This single-use tray keeps 24 cell samples apart (4 x 6, at least 3.0 mL each), is filled by pipettes with 9 mm tip spacing and read from below, at least 1 mm off the bench; outer samples must not dry early, nor spills reach neighbours. Measured from its foot and centre, it fits nests for 127.76 x 85.48 mm ±0.25, corners R1.6 to 4.8; its loose lid has walls down to 14.1 (124.6 x 82.3 mm inside) with small feet down to 13.7, two corners at one end cut by 7.8 mm, pads resting at 19.8 (x = ±50 on the long sides, y = ±31.5 on the ends), tapered guides on the walls beside them (124.1 x 81.8 mm between them at 19.5, ending at 17.2) and ridges down to 20.7, while a stacking rim below, 124.2 x 81.9 mm outside and 1.1 high, enters the foot. It must bear a 15 N squeeze, 500 g spinning with 1 mL a well, irradiation and -20 to 60 °C; 1,000,000 a year, cheaply.

Reading from below needs a clear, flat floor, and a throwaway part needs cheap resin, so this is clear polystyrene, injection moulded in one straight pull.

Every second pipette tip gives an 18 mm pitch. The wells are chimneys of 15.6 mm bore and 17.7 mm depth, holding 3.3 mL. They rise from one 1.2 mm floor, 1.5 mm above the bench. The space round them takes water against drying, and catches spills. Webs 10.5 mm high tie well to well, because the bare floor would bend between them when spun.

The upper wall, 123.6 x 81.3 mm with two 7.5 mm chamfers, leaves the lid's walls 0.5 mm a side and, drafted to 123.4 x 81.1 mm just below the deck, its guides 0.35 mm. Its deck at 19.8 mm carries the pads, and the rims at 20.4 mm stay 0.3 mm under the ridges.

Twenty ribs pass a squeeze from the 1.3 mm skirt to the moat wall. Ending 0.8 mm up, they keep a stacked foot 0.3 mm off the lid.

The model, in build123d:

```python
"""Plate."""

from math import pi, radians, sqrt, tan
from build123d import *

LENGTH, WIDTH, CORNER_R = 127.6, 85.3, 2.0  # ANSI/SLAS 1 microplate footprint
SHOULDER_Z, DECK_Z = 13.3, 19.8
SHOULDER = 2.0  # the upper wall is set in by this
BODY_L, BODY_W, BODY_R = LENGTH - 2 * SHOULDER, WIDTH - 2 * SHOULDER, 1.5
KEY = 7.5  # two chamfers let the lid seat one way only
WALL = 1.0
SKIRT_T = 1.3  # the base skirt takes the grip
EDGE_R = 0.3
ROOT_R, RIB_R = 0.25, 0.2  # inside corners, and the roots of the ribs
DRAFT, FINE_DRAFT = 1.0, 0.5
RIB_ROOT, RIB_START = 0.9, 10.5  # the ribs start this far out from the outer wells' centres
RIB_Z = 0.8  # in a stack the ribs stand on the rim of the lid below, and air passes under the skirt
BRIDGE_W = 5.5  # over this width the moat shares the upper wall
BAY_R = 0.8  # corners of the moat's bay in each bridge
FIELD_W, FIELD_Z, FIELD_DEPTH = 42.0, 1.0, 0.1  # matt writing field as a shallow recess
COLUMNS, ROWS, PITCH = 6, 4, 18.0  # every second channel of a 9 mm pipette
RIM_Z, BORE, WELL_WALL = 20.4, 15.6, 0.6  # bore and wall at the mouth; 3.3 mL to the brim
UNDER_Z = 1.5  # the floor clears the bench
FLOOR_T = 1.2
FLOOR_Z = UNDER_Z + FLOOR_T
MARK_ML, MARK_STEP = 1.0, 0.05  # volume mark, a step round each well
MOAT_R, MOAT_BLEND = 11.2, 7.0
WEB_T, WEB_H = 0.8, 10.5  # webs from well to well stiffen the floor for the centrifuge


def keyed_outline(grow, radius):
    """Outline of the upper wall with its two chamfers, grown all round."""
    x, y, key = BODY_L / 2 + grow, BODY_W / 2 + grow, KEY + grow * (2 - sqrt(2))
    with BuildSketch() as outline:
        Polygon((-x, -y), (x - key, -y), (x, key - y), (x, y - key), (x - key, y), (-x, y), align=None)
        fillet(outline.vertices(), radius)
    return outline.sketch


def moat_outline(grow):
    """Wavy outline that follows the outer wells, grown all round."""
    with BuildSketch() as outline:
        Rectangle((COLUMNS - 1) * PITCH, (ROWS - 1) * PITCH)
        with GridLocations(PITCH, PITCH, COLUMNS, ROWS):
            Circle(MOAT_R + grow)
        cusps = [v for v in outline.vertices() if 0 in (round(v.X, 3) % PITCH, round(v.Y, 3) % PITCH)]
        fillet(cusps, MOAT_BLEND - grow)
    return outline.sketch


def bars(size_x, size_y, columns=1, rows=1):
    """Strips at the pitch of the wells."""
    with BuildSketch() as strips:
        with GridLocations(PITCH, PITCH, columns, rows):
            Rectangle(size_x, size_y)
    return strips.sketch


def hanging(outline, top, depth, taper):
    """A prism that hangs from the height top and narrows downward."""
    with BuildPart() as prism:
        extrude(outline, amount=depth, dir=(0, 0, 1), taper=taper)
    return Pos(Z=top) * Rot(X=180) * prism.part


def edges_at(builder, z):
    """The edges that lie level at the height z."""
    return builder.edges().filter_by(Plane.XY).filter_by_position(Axis.Z, z - 0.01, z + 0.01)


def writing_field(length, height):
    """Cutter for the field on the square end of a skirt; it runs out at the top, so it draws."""
    with BuildSketch() as outline:
        with Locations((-length / 2 + height * tan(radians(DRAFT)) + FIELD_DEPTH, 0)):
            Rectangle(WALL, FIELD_W, align=(Align.MAX, Align.CENTER))
    return hanging(outline.sketch, height, height - FIELD_Z, DRAFT)


def well_chimney():
    """One well, with its floor at z = 0."""
    depth, slope = RIM_Z - FLOOR_Z, tan(radians(FINE_DRAFT))
    inner, outer = BORE / 2, BORE / 2 + WELL_WALL
    floor_r, foot_r = inner - depth * slope, outer + depth * slope + MARK_STEP
    mark_h = MARK_ML * 1000 / (pi * floor_r ** 2)
    mark_r = outer + (depth - mark_h) * slope
    with BuildPart() as well:
        with BuildSketch(Plane.XZ) as wall:
            Polygon((floor_r, 0), (foot_r, 0), (mark_r + MARK_STEP, mark_h), (mark_r, mark_h),
                    (outer, depth), (inner, depth), align=None)
            fillet(wall.vertices().group_by(Axis.Y)[-1], WELL_WALL / 4)
            Rectangle(foot_r + 1.5 * ROOT_R, FLOOR_T / 2, align=(Align.MIN, Align.MAX))
            fillet(wall.vertices().group_by(Axis.Y)[1].sort_by(Axis.X)[1:3], ROOT_R)
        revolve(axis=Axis.Z)
    return well.part


tub_h, upper_h = DECK_Z - UNDER_Z, DECK_Z - SHOULDER_Z
with BuildSketch() as ribs:
    add(bars(RIB_ROOT, WIDTH, columns=COLUMNS))
    add(bars(LENGTH, RIB_ROOT, rows=ROWS))
    Rectangle((COLUMNS - 1) * PITCH + 2 * RIB_START, (ROWS - 1) * PITCH + 2 * RIB_START, mode=Mode.SUBTRACT)
with BuildSketch() as bays:
    add(bars(BRIDGE_W - 2 * WALL, BODY_W - 2 * WALL, columns=COLUMNS))
    fillet(bays.vertices(), BAY_R)
web_l = PITCH - BORE - WELL_WALL
with BuildSketch() as webs:
    add(bars(WEB_T, web_l, COLUMNS, ROWS - 1))
    add(bars(web_l, WEB_T, COLUMNS - 1, ROWS))

with BuildPart() as plate:
    # Base skirt and keyed upper wall
    with BuildSketch():
        RectangleRounded(LENGTH, WIDTH, CORNER_R)
    extrude(amount=SHOULDER_Z, taper=DRAFT)
    with BuildSketch(Plane.XY.offset(SHOULDER_Z)):
        add(keyed_outline(0, BODY_R))
    extrude(amount=upper_h, taper=DRAFT)
    fillet(edges_at(plate, SHOULDER_Z) + edges_at(plate, DECK_Z), EDGE_R)
    add(writing_field(LENGTH, SHOULDER_Z), mode=Mode.SUBTRACT)

    # Hollow underside
    with BuildPart(mode=Mode.SUBTRACT) as hollow:
        with BuildSketch():
            RectangleRounded(LENGTH - 2 * SKIRT_T, WIDTH - 2 * SKIRT_T, CORNER_R - SKIRT_T)
        extrude(amount=SHOULDER_Z - WALL, taper=DRAFT)
        fillet(edges_at(hollow, SHOULDER_Z - WALL), ROOT_R)
        with BuildSketch(Plane.XY.offset(SHOULDER_Z - WALL)):
            add(keyed_outline(-WALL, BODY_R - WALL))
        extrude(amount=upper_h, taper=DRAFT)
        fillet(edges_at(hollow, DECK_Z - WALL), ROOT_R)
        # It leaves the moat's tub, bridges where the tub runs into the upper wall, and the ribs
        add(hanging(moat_outline(WALL), DECK_Z, tub_h, DRAFT), mode=Mode.SUBTRACT)
        fillet(edges_at(hollow, UNDER_Z), WALL)
        bridges = bars(BRIDGE_W, WIDTH, columns=COLUMNS)
        add(hanging(bridges, DECK_Z, upper_h + WALL, FINE_DRAFT), mode=Mode.SUBTRACT)
        add(hanging(ribs.sketch, DECK_Z, DECK_Z - RIB_Z, FINE_DRAFT), mode=Mode.SUBTRACT)
        fillet([edge for edge in hollow.edges(Select.NEW) if edge.bounding_box().size.Z > upper_h / 2], RIB_R)

    # Moat, with a bay that cores out each bridge
    add(hanging(moat_outline(0), DECK_Z, DECK_Z - FLOOR_Z, DRAFT), mode=Mode.SUBTRACT)
    fillet(edges_at(plate, FLOOR_Z), ROOT_R)
    with BuildPart(mode=Mode.SUBTRACT) as cores:
        add(hanging(bays.sketch, DECK_Z, upper_h, FINE_DRAFT))
        fillet(edges_at(cores, SHOULDER_Z), ROOT_R)

    # Wells, and the webs between them
    with Locations((0, 0, FLOOR_Z)), GridLocations(PITCH, PITCH, COLUMNS, ROWS):
        add(well_chimney())
    extrude(Pos(Z=FLOOR_Z + WEB_H) * webs.sketch, amount=WEB_H, dir=(0, 0, -1), taper=-FINE_DRAFT)

result = plate.part
```
